Each end of a saw's moving bridge bolts to a saddle, and the welded frame under them never has quite the same span twice. This part fills the gap at one end, nominally 2 mm. The smaller joint face is 300 × 128 mm with 10 mm corners. From its centre, four M16 screws pass at ±127 and ±40 mm, two 10 mm dowels at ±127 mm on the middle line, and a 50 mm cable passage 25 mm below centre. The dowels alone locate the joint. It stands in spray; 120 a year are wanted.

This is a flat laser-cut plate, because the only size that matters is its thickness. It is drawn at 2 mm, and the fitter picks another sheet when the measured gap differs. Machining the bridge to length for each frame would cost far more.

The outline copies the 300 × 128 mm joint face, so the screws clamp over the full area and the joint does not rock. All the holes are clear of what passes through them: 17.5 mm for the M16 screws, 11 mm for the dowels, and 60 mm round the 50 mm cable passage. The shim therefore never competes with the dowels for position, and its edge stays away from the cables.

Stainless 304 needs no coating. Paint between clamped faces would creep and loosen the screws, and bare mild steel would rust in the spray.

CAD program (OpenSCAD, mm):

```openscad
// Bridge shim. Its thickness is picked at assembly to suit the span of the welded frame.

$fn = 96;

CLEAR_10 = 11;
CLEAR_16 = 17.5;
PAD = 10;
SHEET = 2;
SADDLE_TUBE_Z = 1585;
JOINT = [300, 128];
JOINT_EAR = 127;
JOINT_BOLTS = [for (x = [-JOINT_EAR, JOINT_EAR], y = [-40, 40]) [x, y]];
JOINT_DOWELS = [for (x = [-JOINT_EAR, JOINT_EAR]) [x, 0]];
CABLE_WAY = 50;
CABLE_WAY_Z = 1560;
eps = 0.01;

module holes(points, d, depth) {
    for (p = points)
        translate([p.x, p.y, -eps])
            cylinder(d = d, h = depth + 2 * eps);
}

module blank(w, h, radius) {
    offset(r = radius)
        square([w - 2 * radius, h - 2 * radius], center = true);
}

module shim() {
    difference() {
        linear_extrude(SHEET)
            blank(JOINT.x, JOINT.y, 10);
        holes(JOINT_BOLTS, CLEAR_16, SHEET);
        holes(JOINT_DOWELS, CLEAR_10, SHEET);
        holes([[0, CABLE_WAY_Z - SADDLE_TUBE_Z]], CABLE_WAY + PAD, SHEET);
    }
}

shim();
```
